Please design the carrying handle for a laboratory caddy that weighs about 10.6 kg loaded. Two are fitted to each caddy, so 1,200 a year.

It stands on a flat plate, which is height zero. Two M3 countersunk screws come up through the plate, 142 mm apart, and reach 6.1 mm above its surface. Pipettes pass overhead, so nothing may stand more than 39 mm above the plate. In the proof lift the more heavily loaded handle takes 175 N straight up. Bare or gloved hands use it, and it is wiped with ethanol.

One 6 mm rod of 304 stainless, bent twice, makes the grip and both legs, with no joints to clean. The short legs hold the ends of the grip nearly rigid, so the bending moment is about 175 × 142 / 8 = 3,100 N mm. On a 6 mm rod that is 147 MPa, below the 205 MPa yield. A 5 mm rod would reach about 250 MPa and stay bent.

The top lies 33 mm above the plate, 6 mm under the limit. That leaves 27 mm for the fingers, which is tight in gloves.

Both bends have one radius, 8 mm on the centre line, so one bending tool does them. The straight part of each leg is 22 mm long, enough to clamp while the end is drilled 10 mm deep and tapped M3 for 8 mm.

The model, in OpenSCAD:

```openscad
// Handle.

$fn = 96;
eps = 0.01;

M3 = 3;
M3_CORE = 2.5;
// blind M3 holes
TAP_DEPTH = 8;
CORE_DEPTH = 10;
HANDLE_D = 6;
HANDLE_SPAN = 142;
HANDLE_H = 30;
HANDLE_R = 8;

half = HANDLE_SPAN / 2;

module blind_m3() {
    translate([0, 0, -eps]) {
        cylinder(d = M3, h = TAP_DEPTH + eps);
        cylinder(d = M3_CORE, h = CORE_DEPTH + eps);
    }
}

module leg() {
    translate([half, 0, 0])
        cylinder(d = HANDLE_D, h = HANDLE_H - HANDLE_R + eps);
    translate([half - HANDLE_R, 0, HANDLE_H - HANDLE_R])
        rotate([90, 0, 0])
            rotate_extrude(angle = 90)
                translate([HANDLE_R, 0])
                    circle(d = HANDLE_D);
}

module grip() {
    translate([0, 0, HANDLE_H])
        rotate([0, 90, 0])
            cylinder(d = HANDLE_D, h = HANDLE_SPAN - 2 * HANDLE_R + 2 * eps, center = true);
}

difference() {
    union() {
        grip();
        leg();
        mirror([1, 0, 0]) leg();
    }
    for (x = [-half, half])
        translate([x, 0, 0]) blind_m3();
}
```
